- Closes the front of an electric cylinder and guides its 22 mm rod. Datum: the barrel's front face, on the rod's axis.
- Barrel: 54 mm square, R4 corners, with a 44 mm seat 9 deep, sealed by a 41 x 1.5 O-ring. A 3 mm pin stands 3 out of it, 23.5 to the right of the axis, seen from the front, and 11 above. Switch slots with 5 mm mouths run along its top and underside, 11 to either side of the axis, and a groove 7 wide and 3 deep runs along the middle of each side; the cap carries their lines on.
- Four M6 screws on a 38 mm square, heads 11 across and 25 long. The heads seat 4 ahead of the datum; their front faces carry the machine's mount.
- The mount centres on a 35 d11 boss that ends 39 ahead.
- To be housed: bronze bush 22 x 30 x 20, wiper 22 x 28 x 5, rod seal 22 x 28 x 4.5 in a 5 mm space, and a rubber buffer 33.6 across and 5 thick, its rear face at the datum. A 34 mm piston follows the buffer as it squashes.
- Side load on the bush 215 N; dust and splashes.
- 300 a year.

Everything here has to share the rod's axis, so the cap is turned from 6061-T6 round bar, then squared and grooved on the mill and black anodised.

The bores grow toward the barrel: 28 mm for the seal, 30 for the bush, 34 for the buffer. Seal, bush and buffer therefore all go in from the rear, and only the wiper enters from the front. A 4 mm land parts wiper and seal. The bush carries 215 / (22 × 20) = 0.5 MPa.

Behind the buffer's seat the bore opens to 36 mm, so the rubber can bulge and the piston can follow it. The 43.92 mm spigot is 8 long and stops short of the seat's floor, so the square faces meet. Its groove, 41.6 mm across, squeezes the O-ring by 20%.

The boss is 34.85 mm, inside d11, with a 3.4 mm wall round the wiper. Counterbores of 11.5 mm, 16 deep, leave 4 mm under the screw heads. The pin's hole is 3.3 mm, so the spigot alone centres the cap.

The model, in OpenSCAD:

```openscad
// Front cap.

$fn = 96;
eps = 0.01;

SPIGOT_PLAY = 0.08;  // the rod bush swells the front spigot by 0.03
LEAD_IN = 0.5;
EDGE = 0.3;
DRILL_POINT = 140;
BOLT_CLEAR = 6.6;  // clearance hole
PROFILE_W = 54;
PROFILE_R = 4;
BOLT_SQUARE = 38;  // ISO 15552, size 40
SLOT_Y = 11;
SLOT_MOUTH = 5;
GROOVE_W = 7;
GROOVE_DEPTH = 3;
SEAT_D = 44;
DOWEL_AT = [-23.5, 11];
DOWEL_HOLE_L = 6;
DOWEL_CLEAR = 3.3;
FRONT_CAP_L = 20;
STEP_D = 40;
STEP_L = 8;
BOSS_D = 35;  // ISO 15552, size 40: 35 d11
BOSS_PLAY = 0.15;
BOSS_L = 11;
CAP_SLOT_DEPTH = 4;
SPIGOT_L = 8;
ORING_GROOVE_D = 41.6;
ORING_GROOVE_W = 2;
ORING_AT = 3;
BUFFER_D = 34;
BUFFER_SUNK = 1.5;
WELL_D = 36;
// housings for 22 x 28 rod seals
SEAL_D = 28;
SEAL_L = 5;
WIPER_L = 5;
LAND_D = 23;
LAND_L = 4;
BUSH_D = 30;
BUSH_L = 20;
HEAD_L = 25;
HEAD_PROUD = STEP_L + 1;
HEAD_BORE = 11.5;
NOSE_X = -FRONT_CAP_L - STEP_L - BOSS_L;
BUSH_X = NOSE_X + WIPER_L + LAND_L + SEAL_L;
FRONT_FLOOR = BUSH_X + BUSH_L;
FRONT_SEAT_DEPTH = HEAD_L - HEAD_PROUD;
SPIGOT_D = SEAT_D - SPIGOT_PLAY;
STEP_X = -FRONT_CAP_L - STEP_L;

// Corners as [x, diameter, chamfer]: along the outside, then back through the bore.
FRONT_CAP_SECTION = [
    // boss and step
    [NOSE_X, BOSS_D - BOSS_PLAY, 1],
    [STEP_X, BOSS_D - BOSS_PLAY],
    [STEP_X, STEP_D, 1],
    [-FRONT_CAP_L, STEP_D],
    // spigot
    [-FRONT_CAP_L, SPIGOT_D],
    [SPIGOT_L, SPIGOT_D, 1],
    // well and buffer
    [SPIGOT_L, WELL_D, LEAD_IN],
    [FRONT_FLOOR + BUFFER_SUNK, WELL_D],
    [FRONT_FLOOR + BUFFER_SUNK, BUFFER_D, EDGE],
    [FRONT_FLOOR, BUFFER_D],
    // bush
    [FRONT_FLOOR, BUSH_D, LEAD_IN],
    [BUSH_X, BUSH_D],
    // seal, land and wiper
    [BUSH_X, SEAL_D, EDGE],
    [BUSH_X - SEAL_L, SEAL_D],
    [BUSH_X - SEAL_L, LAND_D],
    [NOSE_X + WIPER_L, LAND_D],
    [NOSE_X + WIPER_L, SEAL_D],
    [NOSE_X, SEAL_D, LEAD_IN]
];

// A closed contour's corners as [x, diameter], with its chamfers drawn out.
function chamfered(contour) = let (n = len(contour)) [
    for (k = [0 : n - 1])
        let (p = contour[k])
        each (len(p) == 2 ? [p] : [
            for (other = [contour[(k + n - 1) % n], contour[(k + 1) % n]])
                let (
                    dx = other[0] - p[0],
                    dr = (other[1] - p[1]) / 2,
                    step = p[2] / norm([dx, dr])
                )
                [p[0] + dx * step, p[1] + 2 * dr * step]
        ])
];

module turned_body() {
    rotate_extrude()
        polygon([for (p = chamfered(FRONT_CAP_SECTION)) [p[1] / 2, p[0]]]);
}

module profile() {
    difference() {
        offset(r = PROFILE_R)
            square(PROFILE_W - 2 * PROFILE_R, center = true);
        for (side = [-1, 1]) {
            for (y = [-SLOT_Y, SLOT_Y])
                translate([y, side * PROFILE_W / 2])
                    square([SLOT_MOUTH, 2 * CAP_SLOT_DEPTH], center = true);
            translate([side * PROFILE_W / 2, 0])
                square([2 * GROOVE_DEPTH, GROOVE_W], center = true);
        }
        // opening that the turned body fills
        circle(d = WELL_D + 2);
    }
}

module o_ring_groove() {
    rotate_extrude()
        translate([ORING_GROOVE_D / 2, ORING_AT - ORING_GROOVE_W / 2])
            square([(SEAT_D - ORING_GROOVE_D) / 2, ORING_GROOVE_W]);
}

module bolt_hole() {
    translate([0, 0, -FRONT_CAP_L - eps]) {
        cylinder(d = BOLT_CLEAR, h = FRONT_CAP_L + 2 * eps);
        cylinder(d = HEAD_BORE, h = FRONT_SEAT_DEPTH + eps);
    }
}

// A dowel's hole, with a drill's point and a chamfered mouth.
module dowel_hole(d) {
    point = d / 2 / tan(DRILL_POINT / 2);
    rotate_extrude()
        polygon([
            [0, eps],
            [d / 2 + EDGE, eps],
            [d / 2 + EDGE, 0],
            [d / 2, -EDGE],
            [d / 2, -DOWEL_HOLE_L],
            [0, -DOWEL_HOLE_L - point]
        ]);
}

// Drawn with the rod's axis along Z, then laid along X.
module front_cap() {
    rotate([90, 0, 90])
        difference() {
            union() {
                translate([0, 0, -FRONT_CAP_L])
                    linear_extrude(FRONT_CAP_L)
                        profile();
                turned_body();
            }
            o_ring_groove();
            for (y = [-1, 1], z = [-1, 1])
                translate([y * BOLT_SQUARE / 2, z * BOLT_SQUARE / 2, 0])
                    bolt_hole();
            translate(DOWEL_AT)
                dowel_hole(DOWEL_CLEAR);
        }
}

front_cap();
```
